Two pivots of a toggle clamp need a running surface, which makes 12,000 pieces a year. Each piece sits on a 7 mm rivet that clamps it endwise between two lever cheeks. A pair of steel plates with reamed 10 mm eyes swings on it, greased, through up to 86 degrees. The pair measures 16.5 mm over its outer faces and needs about 0.6 mm of side play between the cheeks. The load across the pivot is 8.4 kN, on a bearing width of about 7.7 mm in all. Dust and weld spatter are about, and the pivot has no seals.

The rivet is soft, so this bush has to be the hard face. I turn it from 16MnCr5, case harden it and grind the outside; the core stays tough under the rivet's squeeze.

The outside is 9.88 mm, which leaves 0.12 mm in the eyes. That is room for grease and for what hardening and plating do to the plates' holes. The pressure is 8,419 / (9.88 × 7.7) = 111 MPa, acceptable for slow, greased, hardened faces.

The length of 17.1 mm sets the side play: the cheeks are clamped against the ends, and the 16.5 mm pair between them keeps its 0.6 mm however hard the rivet is set. The bore is 7 mm, which the rivet fills. Chamfers of 0.3 mm at both ends ease assembly.

The model, in CadQuery:

```python
"""Long bush. Between the lever's cheeks; the base plates or the link turn on it."""

import cadquery as cq

SHEET = 4
EYE, RIVET_D = 10, 7  # reamed: the eyes turn, greased, on hardened bushes, which the rivets hold between the outer plates
PIVOT_BUSH_D = EYE - 0.12  # the least that quench and zinc leave running
BAR_PLAY, LEVER_PLAY = 0.4, 0.6  # along the bushes: more than the folded bar (0.3) and the folded link (0.45) scatter in width
TAIL_IN = 0.05  # middle plane to the inner faces of the bar's tails
FORK_IN = TAIL_IN + SHEET + BAR_PLAY / 2  # the same for the base plates, and for the link as folded
LEVER_IN = FORK_IN + SHEET + LEVER_PLAY / 2  # the same for the lever's eyes
BREAK = 0.3  # lead-in of holes, bushes and pins
outside = PIVOT_BUSH_D
bore = RIVET_D
length = 2 * LEVER_IN

bush = (
    cq.Workplane("XY")
    .circle(outside / 2)
    .circle(bore / 2)
    .extrude(length)
    .edges("%CIRCLE")
    .chamfer(BREAK)
)

result = bush
```
